This part spans the two base rails of a gantry robot and carries its cross axis on the front. x runs from the middle of the left rail, heights from the part's underside.

- Feet support it at x 0 and 910.
- Right foot, rigid: two M8 screws at x 855 and 995, 6 mm dowels at 875 and 975.
- Left foot, free by 0.75 mm each way along x: an 8 mm dowel at x 0, hold-down screws with 8 mm shoulders at −32 and 55.
- All foot screws go in from above.
- The cross axis weighs 10 kg. Its floor has six pairs of M8 holes from x 94 at 150 pitch, 28 apart about height 59, and 8 mm dowels at x 169 and 769, height 73.
- A 13 kg slider travels from x 169 to 769, twisting the part with 26 N m.
- A cable chain's tray hangs under the part on three M5 screws, at x 345, 520 and 695, 40 mm behind the front.
- A wiring box sits on the back on two M4 studs, at x 528, height 50, and x 672, height 66.
- Three cable clips take an M5 screw each: on top at x −59.1 and 1,020.7, 19.3 and 37.4 mm behind the front, and on the back at x 300, height 101.5.
- Mass at most 8.5 kg.
- Both ends need to be closed.
- 120 a year.

Twist decides the section. A closed box, 60 x 125 mm, turns about 0.3 mrad under 26 N m over 741 mm; slit open, it would be dozens of times softer. Extruded in 6063-T6 and 1,115 mm long, it weighs about 7 kg.

The metal goes where screws need it. Walls are 4 mm in front, 5 behind and 6 at top and bottom. Behind the cross axis a 44 mm high pad thickens the front to 12 mm, one and a half diameters for M8 threads. A boss in each corner takes M5 threads for end plates.

An extruded face isn't flat enough to carry guide rails, so the front and underside are faced on a router. Holes are then drilled in a jig and the beam is anodised.

At the left the dowel runs in a slot 1.5 mm longer than itself, and the shoulder screws have 10 mm holes. Four 16 mm holes in the top let the foot screws and driver through.

The part in CadQuery (millimetres):

```python
"""Beam."""

import math

import cadquery as cq

PITCH = {5: 0.8}  # ISO coarse
CLEAR = {8: 9}  # ISO 273 medium
LEAD_IN = 0.5
PRESS = 0.02  # a hole that holds a dowel is reamed so much under size
SLIP, SLOT = 0.03, 1.5  # a hole that slips over a dowel is so much over size, a slot so much longer
SQUARING = 0.2  # play at the second dowel of the beam and of the Z body, to set them square

# The Y module
stroke, home = 600, 95
mount_m, mount_pin, mount_pitch, mount_y, mount_count, dowel_span = 8, 8, 150, 14, 6, 600  # M8 and 8 H7 in the floor: Y is built on its beam
middle = home + stroke / 2

SPAN = 910  # between the base rails
BEAM, BEAM_LEFT = (1115, 60, 125), -87
BEAM_WALLS, BEAM_PAD, BEAM_PORT = (4, 5, 6), (12, 44), 7  # front, rear, top and bottom; behind the Y module; end screws
BEAM_BOLTS, BEAM_PINS, ACCESS = {-1: (32, -55), 1: (85, -55)}, {-1: (0,), 1: (65, -35)}, 16  # outward from a rail's middle
DRIVER = 8
KEEPER_HOLE = 10
Y_START, Y_HEIGHT = 74, 59  # the Y housing's face; the Y screw above the beam's underside
CONDUIT, TRUNK = 15, 20
CLIPS = {CONDUIT: 15.5, TRUNK: 18}  # to the screw
LEFT_CLIP, LEFT_CLIP_TURN, RIGHT_CLIP, RIGHT_CLIP_TURN = (-68, 32), 35, (1016, 20), -15  # on the beam's top
BACK_CLIP = (300, 86)  # on the beam's back
Y_TRAY_SCREWS = ((345, 520, 695), 40)
JUNCTION_AT = (600, 68)
JUNCTION_POSTS = ((-72, 18), (72, 2))

length, deep, high = BEAM
front, rear, lid = BEAM_WALLS


def over_rail(outward, places):
    """Places along the beam's middle, outward from the driven rail (1) or the support (-1)."""
    return [(SPAN * (outward > 0) + outward * x, 0) for x in places[outward]]


def beam_section():
    """Box section with a pad behind the Y module and a boss in each corner."""
    boss, (pad, pad_high) = 2 * BEAM_PORT - 1, BEAM_PAD
    room = [(front, boss), (boss, boss), (boss, lid), (deep - boss, lid), (deep - boss, boss), (deep - rear, boss)]
    room += [(y, high - z) for y, z in reversed(room)]
    room += [
        (front, Y_HEIGHT + pad_high / 2 + 8),
        (pad, Y_HEIGHT + pad_high / 2),
        (pad, Y_HEIGHT - pad_high / 2),
        (front, Y_HEIGHT - pad_high / 2 - 8),
    ]
    end = (BEAM_LEFT, 0, 0)
    inside = cq.Workplane("YZ", origin=end).polyline(room).close().extrude(length).edges("|X").fillet(2)
    return cq.Workplane("YZ", origin=end).rect(deep, high, centered=False).extrude(length).cut(inside)


def beam_clip_screws():
    """On the beam's top."""
    left, right = math.radians(LEFT_CLIP_TURN), math.radians(RIGHT_CLIP_TURN)
    return [
        (LEFT_CLIP[0] + CLIPS[CONDUIT] * math.sin(left), LEFT_CLIP[1] - CLIPS[CONDUIT] * math.cos(left) - deep / 2),
        (RIGHT_CLIP[0] - CLIPS[TRUNK] * math.sin(right), RIGHT_CLIP[1] + CLIPS[TRUNK] * math.cos(right) - deep / 2),
    ]


# Top and underside are measured from the beam's middle
face = cq.Workplane("XZ")
underside = cq.Workplane(cq.Plane((0, deep / 2, 0), (1, 0, 0), (0, 0, -1)))
top = cq.Workplane("XY", origin=(0, deep / 2, high))
back = cq.Workplane("ZX", origin=(0, deep, 0))  # z, then x
left_end = cq.Workplane("ZY", origin=(BEAM_LEFT, deep / 2, high / 2))
right_end = cq.Workplane("YZ", origin=(BEAM_LEFT + length, deep / 2, high / 2))

# The Y module's screws and dowels
screws = [
    (Y_START + middle + mount_pitch * (k - (mount_count - 1) / 2), Y_HEIGHT + y)
    for k in range(mount_count)
    for y in (-mount_y, mount_y)
]
pins = [(Y_START + middle + x, Y_HEIGHT + mount_y) for x in (-dowel_span / 2, dowel_span / 2)]
pin_hole = mount_pin - PRESS
beam = (
    beam_section()
    .copyWorkplane(face)
    .pushPoints(screws)
    .hole(mount_m, BEAM_PAD[0])
    .pushPoints(pins)
    .cskHole(pin_hole, pin_hole + 2 * LEAD_IN, 90, BEAM_PAD[0])
)

# Underside
beam = beam.copyWorkplane(underside).pushPoints(over_rail(1, BEAM_BOLTS)).hole(CLEAR[8], lid)
for pin, play in zip(over_rail(1, BEAM_PINS), (SLIP, SQUARING)):
    beam = beam.pushPoints([pin]).cskHole(6 + play, 6 + play + 2 * LEAD_IN, 90, lid)
beam = (
    beam.pushPoints(over_rail(-1, BEAM_BOLTS))
    .hole(KEEPER_HOLE, lid)
    .pushPoints(over_rail(-1, BEAM_PINS))
    .slot2D(DRIVER + SLOT, DRIVER + SLIP)
    .cutBlind(-lid)
    .pushPoints([(x, deep / 2 - Y_TRAY_SCREWS[1]) for x in Y_TRAY_SCREWS[0]])
    .hole(5, lid)
)

# Top
beam = (
    beam.copyWorkplane(top)
    .pushPoints(over_rail(-1, BEAM_BOLTS) + over_rail(1, BEAM_BOLTS))
    .hole(ACCESS, lid)
    .pushPoints(beam_clip_screws())
    .hole(5, lid)
)

# Back
beam = (
    beam.copyWorkplane(back)
    .pushPoints([(BACK_CLIP[1] + CLIPS[CONDUIT], BACK_CLIP[0])])
    .hole(5, rear)
    .pushPoints([(JUNCTION_AT[1] - y, JUNCTION_AT[0] + x) for x, y in JUNCTION_POSTS])
    .hole(4, rear)
)

# Blind threads in the ends, drilled three pitches deeper
port_y, port_z = deep - 2 * BEAM_PORT, high - 2 * BEAM_PORT
drill, drill_depth = round(5 - PITCH[5], 1), 11 + 3 * PITCH[5]
beam = (
    beam.copyWorkplane(left_end)
    .rarray(port_z, port_y, 2, 2)
    .cboreHole(drill, 5, 11, drill_depth)
    .copyWorkplane(right_end)
    .rarray(port_y, port_z, 2, 2)
    .cboreHole(drill, 5, 11, drill_depth)
)

result = beam
```
